Holds the spring and moving plate of a small water valve over its seat. Heights in mm from the seat's underside:

- The seat offers a 19.9 diameter shoulder at 5.0. Above it is a 13.2 neck, then a barb 14.3 across with its underside at 6.5.
- The plate, 13.2 diameter and 1.3 thick, rests at 8.0 and must stop after 2.5 of lift.
- Spring: 8 outside, 6.8 inside, 8.2 long when the valve is shut, at most 3.5 N.
- The pocket is 20 in diameter up to 5.0, then widens to 22.5 by 5.8. A threaded plug closes it at 20.0 and must hold the valve down without rattle, whatever the small errors in height.
- Water leaves sideways, up to 17 L/min.
- The valve must lift out in one piece.
- Tap water; 25 strokes a second; 36,000 a year.

A part that snaps, guides and stops in water suits acetal, injection-moulded in one piece.

Four legs, 3 mm wide, leave the sides open for the water and keep the plate over its bore. They stand on a ring 1.4 mm high. Two flats in the ring, 13.4 mm apart, catch 0.45 mm a side under the barb. Elsewhere the ring has room inside, so it can go oval as it snaps on.

The roof's underside is at 17.5 mm, which gives the spring its 8.2 mm above the shut plate. A central post about 6.2 to 6.5 mm thick guides the spring from inside. It ends at 11.8 mm, where the plate has lifted 2.5 mm. The post is hollow, so its wall is about 1.7 mm and doesn't sink.

The body ends at 19.8 mm. Four pips on top reach 20.15 mm, and the plug crushes them by 0.15 mm, which takes up height errors and clamps the valve.

CAD program (FreeCAD, mm):

```python
"""Valve cage."""

from math import radians, tan
import FreeCAD as App
import Part
from FreeCAD import Vector

VALVE_D = 20
VALVE_H = 20
SEAT_FLANGE = 5
SEAT_H = 8
DISC_T = 1.3
LIFT = 2.5
CAGE_ROOF = 17.5
BARB_R = 7.15
HOOK_AT = 6.7
CAGE_RING = 1.4
PIP_D, PIP_H, PIP_GAP = 1, 0.35, 0.2  # the cap crushes four pips on the cage down to the gap, and so clamps the valve
DISC_STOP = SEAT_H + DISC_T + LIFT
SPRING_D = 8

ORIGIN = Vector(0, 0, 0)
Z = Vector(0, 0, 1)


def peg(d, z0, z1, draft):
    """A boss or core pin, d across at z0, that narrows towards z1."""
    h = abs(z1 - z0)
    return Part.makeCone(d / 2, d / 2 - h * tan(radians(draft)), h, Vector(0, 0, z0), Vector(0, 0, z1 - z0))


def valve_cage_room():
    """The post in it guides the spring and stops the disc. Between its two flats the ring has room to go oval as it snaps on."""
    room = Part.makeCone(BARB_R + 0.1, BARB_R - 0.2, CAGE_ROOF - SEAT_FLANGE, Vector(0, 0, SEAT_FLANGE))
    post = Part.makeCone(3.1, 3.25, CAGE_ROOF - DISC_STOP, Vector(0, 0, DISC_STOP))
    flats = Part.makeBox(2 * HOOK_AT, VALVE_D, VALVE_H, Vector(-HOOK_AT, -VALVE_D / 2, 0))
    room = room.cut(post).common(flats)
    for y in (-2.7, 2.7):
        room = room.fuse(Part.makeCylinder(5, CAGE_RING, Vector(0, y, SEAT_FLANGE)))
    return room


top = VALVE_H - PIP_GAP
foot_y = 3 / 2
top_y = foot_y - (top - SEAT_FLANGE) * tan(radians(1))
x = -VALVE_D / 2
profile = Part.makePolygon([
    Vector(x, -foot_y, SEAT_FLANGE),
    Vector(x, foot_y, SEAT_FLANGE),
    Vector(x, top_y, top),
    Vector(x, -top_y, top),
    Vector(x, -foot_y, SEAT_FLANGE),
])
rib = Part.Face(profile).extrude(Vector(VALVE_D, 0, 0))
pip = Part.makeCone(PIP_D / 2, 0, PIP_H, Vector(8.2, 0, top))
pips = [pip.rotated(ORIGIN, Z, angle) for angle in (45, 135, 225, 315)]

# The ribs and the ring share one drafted outside
ring = Part.makeBox(VALVE_D, VALVE_D, CAGE_RING, Vector(-VALVE_D / 2, -VALVE_D / 2, SEAT_FLANGE))
cage = rib.rotated(ORIGIN, Z, 45).fuse(rib.rotated(ORIGIN, Z, 135)).fuse(ring)
cage = cage.common(peg(VALVE_D - 0.4, SEAT_FLANGE, top, 1))

# Turned so that the seam of the roof lies inside a rib
cage = cage.fuse(peg(13, CAGE_ROOF, top, 1).rotated(ORIGIN, Z, 45))
cage = cage.fuse(Part.makeCylinder(SPRING_D / 2, CAGE_ROOF - DISC_STOP, Vector(0, 0, DISC_STOP)))
cage = cage.removeSplitter()
cage = cage.cut(valve_cage_room())
cage = cage.cut(peg(3.2, top, DISC_STOP + 1.5, 1))
cage = cage.multiFuse(pips).removeSplitter()

result = cage
Part.show(result)
```
